A chip bin wraps round a robot's column. This part is its upper wall, between tub and lid. Measure from the robot's centre (x forward, y left) and the floor.

1. At the seam, z 152, the outline's corners are x 111, y ±65.5 and ±102.8; 19.5, ±155.6; −139, ±64.1; −78, ±30; −35, ±65.5. The tub's lip stands 2 mm up, 1.45 mm inside it, and is bonded.
2. The lid's edge lies at the highest of 192.8 + 0.02x − 0.138|y|, 198 − 0.1x − 0.167|y| and 203 − 0.24x − 0.277|y|, at most 218. Foam, 3 mm thick and squeezed to 2.2, seals it.
3. Twelve 2.9 mm tapping screws: (103.3, ±81), (3.5, ±137.9), (−58.9, ±101.9), (−76.5, ±42), (−42, ±68.8), (−131.7, ±40).
4. Chips arrive from a 22 × 21.8 mm duct at y 13, z 181. Its 4 mm gasket faces back at x −54.
5. A 15 × 5 mm magnet meets steel at x −56.8, y −14, z 181, with 40 N.
6. The fill should show. 500 a year.

The fill must show, and the tub is bonded on, so the collar is moulded in polycarbonate, which can be tinted and still let light through. Walls are 3 mm and lean in by 2.5°, so the mould opens upward.

The rim stops 2.2 mm below the lid's edge. Twelve bosses rise that last bit and meet the lid, so they set the foam's squeeze however hard the screws are driven. They are 7.4 mm across at the foot and 7.9 at the top, and their holes for the tapping screws narrow from 2.6 mm at the mouth to 2.45. By themselves, the four at (103.3, ±81) and (3.5, ±137.9) would stand up to 0.18 mm off the wall over their lowest 3 mm, and mould steel that thin would break. So a web joins each of the four to the wall, from its foot, where the web is 7 mm wide, up to the rim, where it is 7.4. It ends there, under the foam.

A spigot reaches from the inner wall to x −52.6 and presses 1.4 mm into the gasket, 35% of its thickness. That seals without a latch. Its bore widens toward the duct, so no edge catches chips, and a slide can draw it.

The magnet sits in the end of a hollow post beside the spigot, formed by the same slide. There its pull acts close to the gasket that it must squeeze. At the seam a step on the inside fits over the tub's lip and locates the bond.

The model, in CadQuery:

```python
"""Bin collar."""

import math
import cadquery as cq


def polar(angle, out, across=0.0):
    """The point that lies out along a direction and across to its left."""
    c, s = math.cos(math.radians(angle)), math.sin(math.radians(angle))
    return out * c - across * s, out * s + across * c


def meet(angle_a, out_a, angle_b, out_b):
    """The corner between two faces, each given by its direction and its distance from the origin."""
    turn = math.radians(angle_b - angle_a)
    return polar(angle_a, out_a, (out_b - out_a * math.cos(turn)) / math.sin(turn))


def other_side(half):
    return [(x, -y, *rest) for x, y, *rest in reversed(half)]


def both_sides(half):
    return [*half, *other_side(half)]


def lean(height, degrees):
    return height * math.tan(math.radians(degrees))


HOUSING_Z = 205
HOUSING_BACK = -55
HOUSING_DRAFT = 0.6
BIN_FRONT, BIN_FLANK, BIN_BACK_FLANK, BIN_REAR, BIN_IN, BIN_IN_BACK = 111, 144.5, 125, 139, 65.5, -78
BIN_OUTER = [(BIN_FRONT, BIN_IN, 8), (*meet(0, BIN_FRONT, 60, BIN_FLANK), 24), (*meet(60, BIN_FLANK, 120, BIN_BACK_FLANK), 20), (*meet(120, BIN_BACK_FLANK, 180, BIN_REAR), 20)]
BIN_INNER = [(BIN_IN_BACK, 30, 8), (-35, BIN_IN, 8)]
BIN_PLAN = [*both_sides(BIN_OUTER), *other_side(BIN_INNER), *BIN_INNER]
BIN_SEAM_Z = 152
BIN_WALL = 3
BIN_DRAFT = 2.5
BIN_LIP = 2
BIN_RIM, BIN_RIM_TOP = ((192.8, 0.02, -0.138), (198, -0.1, -0.167), (203, -0.24, -0.277)), 218
LID_TOP = 234
LID_SCREWS = both_sides([(103.3, 81), polar(120, 117.7, -72), polar(120, 117.7, 0), (-76.5, 42), (-42, 68.8)])
LID_SCREWS += both_sides([polar(180, 131.7, -40)])
LID_SEAL = (3, 2.2)  # foam tape on the rim, free and squeezed
BIN_MAGNET_Y, BIN_MAGNET, STRIKE = -14, (15, 5), (18, 2)  # (diameter, thickness); 40 N hold the bin against its gasket's 5 N
COLUMN_Z = (29, 192)
HEAD_BACK = -50
BLOWER_AT = (-10, -14)
VOLUTE_Z = 168
VOLUTE_WALL = 2.2
VOLUTE_RADII, DUCT_W = (27.5, 38), 22  # the scroll's radius at its tongue and at its outlet, and the outlet's width
DUCT_Y, DUCT_Z = BLOWER_AT[1] + VOLUTE_RADII[1] - DUCT_W / 2, (VOLUTE_Z + VOLUTE_WALL + COLUMN_Z[1]) / 2
DUCT_H = COLUMN_Z[1] - VOLUTE_Z - VOLUTE_WALL
GASKET_T = 4
FAR = 400


def outline(corners, inset=0.0, z=0.0):
    """A wire through corners (x, y, radius), counterclockwise, with every side moved in by inset."""
    points, arcs = [cq.Vector(c[0], c[1], z) for c in corners], []
    for k, corner in enumerate(corners):
        before = (points[k] - points[k - 1]).normalized()
        after = (points[(k + 1) % len(points)] - points[k]).normalized()
        turn = math.atan2(before.cross(after).z, before.dot(after))
        inward = cq.Vector(0, 0, 1).cross(before + after).normalized()
        tip = points[k] + inward * (inset / math.cos(turn / 2))
        r = max(corner[2] - math.copysign(1, turn) * inset, 1) if len(corner) > 2 and corner[2] else 0
        run = r * math.tan(abs(turn) / 2)
        arcs.append((tip - before * run, tip + inward * math.copysign(r / math.cos(turn / 2) - r, turn), tip + after * run, r))
    edges = []
    for k, (start, middle, end, r) in enumerate(arcs):
        edges.append(cq.Edge.makeLine(arcs[k - 1][2], start))
        if r:
            edges.append(cq.Edge.makeThreePointArc(start, middle, end))
    return cq.Wire.assembleEdges(edges)


def oblong(x0, x1, y0, y1, r=0):
    return [(x1, y0, r), (x1, y1, r), (x0, y1, r), (x0, y0, r)]


def drafted(corners, *levels):
    """A drafted body: the same outline at several (z, inset)."""
    return cq.Solid.makeLoft([outline(corners, inset, z) for z, inset in levels], True)


def peg(at, d, root, tip, draft=1.0):
    """An upright boss or core pin that has the diameter d at its tip and grows toward its root."""
    height = abs(tip - root)
    return cq.Solid.makeCone(d / 2 + lean(height, draft), d / 2, height, cq.Vector(at[0], at[1], root), cq.Vector(0, 0, tip - root))


def beneath(z, per_x, per_y):
    """A block that lies behind a sloping plane."""
    slope = cq.Plane(origin=(0, 0, z), xDir=(1, 0, per_x), normal=(-per_x, -per_y, 1))
    return cq.Workplane(slope).rect(4 * FAR, 4 * FAR).extrude(-2 * FAR)


def duct_window(x0, x1, margin):
    """The chip duct's section between two x, wider by margin; it widens toward x1."""
    section = oblong(DUCT_Y - DUCT_W / 2, DUCT_Y + DUCT_W / 2, DUCT_Z - DUCT_H / 2, DUCT_Z + DUCT_H / 2, 2)
    window = drafted(section, *sorted([(x0, -margin), (x1, -margin - lean(abs(x1 - x0), 1))]))
    return window.moved(cq.Location(cq.Plane.named("YZ")))


def collar_levels(inset, low=BIN_SEAM_Z, high=LID_TOP + 2):
    return [(z, inset + lean(z - BIN_SEAM_Z, BIN_DRAFT)) for z in (low, high)]


def below_rim():
    """All that lies under the lid's sloping edge."""
    body = cq.Workplane("XY")
    for z, per_x, per_y in BIN_RIM:
        body = body.union(
            cq.Workplane("XY")
            .box(2 * FAR, 2 * FAR, BIN_RIM_TOP, centered=(True, True, False))
            .intersect(beneath(z, per_x, per_y))
            .intersect(beneath(z, per_x, -per_y))
        )
    return body


def rim_z(x, y):
    return min(max(z + per_x * x + per_y * abs(y) for z, per_x, per_y in BIN_RIM), BIN_RIM_TOP)


def boss_webs():
    """They join four of the screw bosses to the wall, where a slit too thin for mould steel would part the two."""
    webs = []
    for at, angle in zip(LID_SCREWS[:2] + LID_SCREWS[8:10], (0, 120, -120, 0)):
        foot, top = rim_z(*at) - 13, rim_z(*at) + 3
        web = drafted(oblong(0, 5, -3.5, 3.5), (foot, 0), (top, -lean(top - foot, 1)))
        webs.append(web.moved(cq.Location(cq.Vector(*at, 0), cq.Vector(0, 0, 1), angle)))
    return webs


def magnet_post():
    """A hollow post on the bin's inner wall, with the magnet's seat in its end."""
    d, deep = BIN_MAGNET
    # where the bin's magnet meets the strike on the housing, with z pointing back into the bin
    face_x = HOUSING_BACK + lean(HOUSING_Z - DUCT_Z - d / 2, HOUSING_DRAFT) - STRIKE[1]
    magnet_face = cq.Location(cq.Vector(face_x, BIN_MAGNET_Y, DUCT_Z), cq.Vector(0, 1, 0), -90)
    root = face_x - BIN_IN_BACK + lean(DUCT_Z - BIN_SEAM_Z, BIN_DRAFT)
    post = (
        cq.Workplane(obj=peg((0, 0), d + 3.6, root + 1.5, 0.5))
        .cut(peg((0, 0), d + 0.1, 0, deep))
        .cut(peg((0, 0), d - 1.4, deep, root - 0.5))
    )
    return cq.Workplane(obj=post.val().moved(magnet_face))


rim = below_rim()

collar = (
    cq.Workplane(obj=drafted(BIN_PLAN, *collar_levels(0)))
    .cut(drafted(BIN_PLAN, *collar_levels(BIN_WALL, BIN_SEAM_Z - 1, LID_TOP + 3)))
    .cut(drafted(BIN_PLAN, (BIN_SEAM_Z - 1, 1.3), (BIN_SEAM_Z + BIN_LIP + 0.2, 1.45)))
)
for web in boss_webs():
    collar = collar.union(web)  # cut off at the rim with the wall, under the foam
collar = collar.intersect(rim.translate((0, 0, -LID_SEAL[1])))

# screw bosses, which set the seal's squeeze, and the inlet spigot
for at in LID_SCREWS:
    collar = collar.union(peg(at, 7.4, rim_z(*at) + 3, rim_z(*at) - 13))
for at in LID_SCREWS:
    collar = collar.cut(peg(at, 2.45, rim_z(*at) + 3, rim_z(*at) - 11, 0.5))
collar = (
    collar.intersect(rim)
    .union(magnet_post())
    .union(duct_window(HEAD_BACK - 0.65 * GASKET_T, BIN_IN_BACK - 2.7, 2.4))
    .cut(duct_window(BIN_IN_BACK - 5, HEAD_BACK, -0.2))
)

result = collar
```
